The upper bearing of a robot thumb's upright axis needs a support. Sizes are from that axis, with x to the thumb's side, y to the back of the hand and z from the bearing's lower face.

- Bearing 684 ZZ (4 × 9 × 4 mm), from z 0 to 4. It goes in from below and also stops the thumb from rising.
- An 11 mm wide position sensor is glued on top at z 5; the 4 mm shaft passes up into it.
- The chassis offers a seat at y 23, from x -6.6 to 0, with M2 screws from behind at x -3.3, z -2.7 and z 2.7.
- On the way there, two motors stand on either side, from y 10 to y 22. They leave free only x -7.1 to 0.7.
- Side load: 100 N, from a knock on the thumb's tip.
- 200 needed yearly.

Only a narrow arm can pass between the motors. I make it 6.6 mm wide, as wide as the seat, which leaves at least 0.5 mm on either side. It is 5 mm thick. A side load of 100 N bends it, 15.5 mm out from its foot, with 100 × 15.5 / (5 × 6.6² / 6) = 43 MPa, so plain 6061 will do.

At the axis the arm widens to a 12 mm round head, with 1.5 mm of wall round the bearing. The seat is 8.992 mm for a light press fit and 4 mm deep. Above it a 6.5 mm hole leaves a ledge of 1 mm that holds the bearing down and lets the shaft through to the sensor.

At the chassis the arm turns into a foot 10 mm high, for both screws. Most of the bracket is one outline, milled from above.

The model, in CadQuery:

```python
"""Thumb bracket, drawn in its place in the hand: the thumb's axis is at x 17.5, y -13, and the bearing's lower face at z 74."""

import cadquery as cq

PITCH = 0.4
LEAD_IN = 0.3  # at the mouth of the bearing seat
KNUCKLE_Y = 3
BASE_BACK = 7
SUNK_THREAD = 4.1
THUMB_AXIS = (17.5, -13)
BRACKET_Z = 74
BRACKET_TOP = 79
TOP_SEAT = 8.992
SEAT_Y = KNUCKLE_Y + BASE_BACK
GAP_X = 14.2
BRACKET_SEAT = (GAP_X - 3.3, GAP_X + 3.3)
BRACKET_SCREWS = [(GAP_X, 71.3), (GAP_X, 76.7)]


def tapped(d, points, depth):
    """A blind thread, drilled three pitches deeper."""
    seat = cq.Workplane("XZ", origin=(0, SEAT_Y, 0)).pushPoints(points)
    thread = seat.circle(d / 2).extrude(depth)
    drill = seat.circle((d - PITCH) / 2).extrude(depth + 3 * PITCH)
    return thread.union(drill)


(x, y), (left, right) = THUMB_AXIS, BRACKET_SEAT

bracket = (
    cq.Workplane("XY", origin=(0, 0, BRACKET_Z))
    .polyline([
        (x - 6, y - 6),
        (x + 6, y - 6),
        (x + 6, y + 5),
        (right, y + 10),
        (right, SEAT_Y),
        (left, SEAT_Y),
        (left, y + 8),
        (x - 6, y + 4),
    ])
    .close()
    .extrude(BRACKET_TOP - BRACKET_Z)
    .edges("|Z and (not <Y) and (not >Y)")
    .fillet(3)
    .edges("|Z and <Y")
    .fillet(5.9)
)

foot = cq.Workplane("XY", origin=(left, SEAT_Y - 7.5, BRACKET_Z - 5)).box(
    right - left, 7.5, 5, centered=False
)

# bearing seat with its lead-in, and the hole through the top
bore = (
    cq.Workplane("XZ", origin=(x, y, BRACKET_Z))
    .polyline([
        (0, 0),
        (TOP_SEAT / 2 + LEAD_IN, 0),
        (TOP_SEAT / 2, LEAD_IN),
        (TOP_SEAT / 2, 4),
        (6.5 / 2, 4),
        (6.5 / 2, 6),
        (0, 6),
    ])
    .close()
    .revolve(360, (0, 0), (0, 1))
)

result = bracket.union(foot).cut(bore).cut(tapped(2, BRACKET_SCREWS, SUNK_THREAD))
```
